A steel shell needs a 2 litre vacuum chamber inside it, and your part supplies the floor and one side. The other sides exist: the shell's ceiling, its front and rear, and a flat bulkhead. Take z from the ceiling, x from the bulkhead's inner face and y from the centreline, plus to the rear.

The shell is 119.9 wide inside, with R3.5 at the ceiling's corners. Its rear flange reaches down to z -79. Below that the rear is open while you fit the part, and a plate closes it later. A drain with a 13.2 mm thread and a 5 mm bore enters through that plate at x 49, z -179 and should empty the chamber. A 20 mm cable tube crosses at y 8, z -26. A battery starts at x 112.

The vacuum reaches -80 kPa, with some water inside; after welding, the chamber is lined with epoxy against rust. All seams must be airtight. Quantity: 150 a year.

One strip folded to an L makes floor and side together, so the edge between them needs no weld that could leak. It is 3.04 mm S235, laser-cut, with an inside radius of 3.5.

The drain sets the floor: its upper face lies at z -185.9, just under the thread's lower edge. That alone doesn't empty the chamber: the lower edge of the drain's 5 mm bore is at z -181.5, so a level shell would keep 4.4 mm of water, about 0.05 L. A floor raised to the bore would leave about 1 mm of the thread's hole open below it, and leak. So the drain's designer is asked to set the drain 4.4 mm lower, at z -183.4, and to end its thread outside the plate, so that only the 5 mm bore passes through. The bore's lower edge is then level with the floor, and the chamber drains without tipping. With the drain left at z -179, the shell must be tipped 50° to the rear. The side then stands 90.9 mm from the bulkhead, and 90.9 x 185.9 x 119.9 less the cable tube gives 2.0 L. Its outer face is at x 94, clear of the battery.

At -80 kPa the side acts as a clamped plate 120 wide: 0.47 x 0.08 x 120² / 3.04² = 59 MPa, a quarter of yield.

The part is 119.8 wide. Where it passes the rear flange it steps in by 0.5 mm, so it can be fitted there. The upper corners follow the shell's R3.5, and the tube's hole is 20.2 mm.

The model, in CadQuery:

```python
"""Tank wall. The reserve's floor and its wall toward the battery. Origin under the reserve's middle; the edges follow the inside of the casing."""

import cadquery as cq

SHEET, SHEET_R = 3.04, 3.5
SLIP = 0.1  # play of a boss, tube or tab in its hole; the weld beads that close it are left out
FOLD_GAP = 0.5  # play against a folded wall, at each side
WIDTH = 126
TOP = 272
INSIDE = WIDTH - 2 * SHEET
CEILING = TOP - SHEET
SEAM_Z = 190  # the brake can't close so deep a U: below this the rear wall is a plate, butt-welded and ground flush
TANK_LEFT, TANK_RIGHT, TANK_FLOOR = -2, 95, 80
TANK_W = INSIDE - SLIP  # the plates are set against the front wall, and the rear wall is laid on their edges afterwards
CONDUIT_D = 20
CONDUIT_Y = 8
CONDUIT_Z = 243


def tank_outline(plane, bottom):
    """The reserve across the casing, in y and in heights that put the ceiling at 268.96; it is cut back where it passes the casing's rear flange."""
    rear = TANK_W / 2 - FOLD_GAP
    return (
        cq.Workplane(plane)
        .moveTo(-TANK_W / 2, bottom)
        .lineTo(TANK_W / 2, bottom)
        .lineTo(TANK_W / 2, SEAM_Z - 10)
        .lineTo(rear, SEAM_Z - 5)
        .lineTo(rear, CEILING - SHEET_R)
        .tangentArcPoint((rear - SHEET_R, CEILING), relative=False)
        .lineTo(-TANK_W / 2 + SHEET_R, CEILING)
        .tangentArcPoint((-TANK_W / 2, CEILING - SHEET_R), relative=False)
        .close()
        .moveTo(CONDUIT_Y, CONDUIT_Z)
        .circle(CONDUIT_D / 2 + SLIP)
    )


length, height = TANK_RIGHT - TANK_LEFT, CEILING - TANK_FLOOR
left, right = SHEET - length / 2, length / 2
bend = SHEET_R + SHEET  # outside radius of the fold

wall = (
    cq.Workplane("XZ")
    .moveTo(left, 0)
    .lineTo(right - bend, 0)
    .tangentArcPoint((right, bend), relative=False)
    .lineTo(right, height)
    .lineTo(right - SHEET, height)
    .lineTo(right - SHEET, bend)
    .tangentArcPoint((right - bend, SHEET), relative=False)
    .lineTo(left, SHEET)
    .close()
    .extrude(TANK_W / 2, both=True)
)
across = cq.Plane.named("YZ", origin=(0, 0, -TANK_FLOOR))
wall = wall.intersect(tank_outline(across, TANK_FLOOR).extrude(length, both=True))

result = wall
```
